- Covers a large gear and its pinion under a robot's turning table, against fingers and falling litter.
- Datum: gear's centre on the top face of the steel carriage that the guard stands on.
- Gear: tip Ø366, teeth 5.5 to 27.5 above the face. A turning collar, Ø348, rises from it to the table.
- Pinion: tip Ø78, centre at radius 216 and 123°, same height. Its screw and Ø24 washer reach 33 high.
- Table: sweeps past 38 above the face, with a screw head at radius 223 that hangs down to 34.5.
- M4 threads in the carriage at (−88, 226), (±193, −62) and (193, 62).
- M8 screw heads on the carriage, Ø14 and 4.4 high: four round each of (±154, ±82), at radius 25.5. Some lie partly under the skirt.
- Load: handling only. Greased gears, 5 to 40 °C.
- 3000 a year; comes off with a hand key.

Only 7 mm of height lie between the teeth and the table's screw head, so the guard is a thin hood: a 2.5 mm roof, 1 mm above the teeth and 3.5 mm lower than that head. Moulded ABS gives the two joined drums, roof and feet in one piece, and it doesn't harm the gear if it is touched.

The skirt keeps 4.5 mm from the tooth tips and reaches 0.5 mm below the teeth. It widens toward its foot for draft. The roof opens to 354 mm round the collar and to 30 mm over the pinion's screw, which stands taller than the roof.

Four 9 mm columns bridge the last 5 mm to the carriage, on ears beside the skirt. Their holes are 5 mm for M4 screws, because over some 400 mm the moulding's shrinkage scatters by up to an estimated 0.9 mm.

The model, in CadQuery:

```python
"""Turn guard. z = 0 is the ground under the robot with its lift down; the brief's datum, the carriage's top face, is at z = 202."""

import math
import cadquery as cq

WIDE_M4_HOLE = 5  # with room for the scatter of the moulding's shrinkage
OVERRUN = 1
TOWER_TOP = 181
GUIDE_FLANGE_T = 8.5
CARRIAGE_Z = TOWER_TOP + OVERRUN + GUIDE_FLANGE_T
CARRIAGE_T = 11.5
CARRIAGE_TOP = CARRIAGE_Z + CARRIAGE_T
MODULE = 3
PINION_TEETH = 24
RING_TEETH = 120
PINION_TO = 39
TURN_R, TURN_AT = MODULE * (PINION_TEETH + RING_TEETH) / 2, 123
RING_R = 174
RIB_Z = 240
GUARD_T = 2.5
GUARD_GAP = 4.5
TURN_GUARD_LOW = 207
TURN_GUARD_SCREWS = [(-88, 226), (-193, -62), (193, -62), (193, 62)]


def polar(r, angle):
    return r * math.cos(math.radians(angle)), r * math.sin(math.radians(angle))


def turned(profile):
    """A solid of revolution about z, from (radius, z) corners."""
    return cq.Workplane("XZ").polyline(profile).close().revolve(360, (0, 0, 0), (0, 1, 0))


def rods(points, d, z0, z1):
    """Round bosses from z0 to z1."""
    return cq.Workplane("XY").workplane(offset=z0).pushPoints(points).circle(d / 2).extrude(z1 - z0)


CENTRE = [(0, 0)]


def ears(spots, z0, z1, width=14):
    """A lug to each of those points, from three fifths of the way there from the origin."""
    lugs = cq.Workplane("XY").workplane(offset=z0)
    for x, y in spots:
        lug = (
            cq.Workplane("XY", origin=(0.8 * x, 0.8 * y, z0))
            .slot2D(0.4 * math.hypot(x, y) + width, width, math.degrees(math.atan2(y, x)))
            .extrude(z1 - z0)
        )
        lugs = lugs.add(lug)
    return lugs.combine()


def guard_drum(teeth, low, top, grow):
    """The room that a guard leaves round a gear, or with grow its outside."""
    r = MODULE * (teeth + 2) / 2 + GUARD_GAP + grow
    return turned([(0, low), (r + 0.6, low), (r, top + 1 + grow), (0, top + 1 + grow)])


def turn_guard_body(grow):
    heights = TURN_GUARD_LOW, CARRIAGE_Z + PINION_TO
    return guard_drum(RING_TEETH, *heights, grow).union(
        guard_drum(PINION_TEETH, *heights, grow).translate((*polar(TURN_R, TURN_AT), 0))
    )


screws = TURN_GUARD_SCREWS
foot = CARRIAGE_TOP
low = TURN_GUARD_LOW
bore = 2 * RING_R + 6
pinion = polar(TURN_R, TURN_AT)

guard = (
    turn_guard_body(GUARD_T)
    .union(ears(screws, low, low + GUARD_T))
    .union(rods(screws, 9, foot, low))
    .cut(turn_guard_body(0))
    .cut(rods(CENTRE, bore, low, RIB_Z))
    .cut(rods([pinion], 30, low, RIB_Z))
    .cut(rods(screws, WIDE_M4_HOLE, foot, low + GUARD_T))
)

result = guard
```
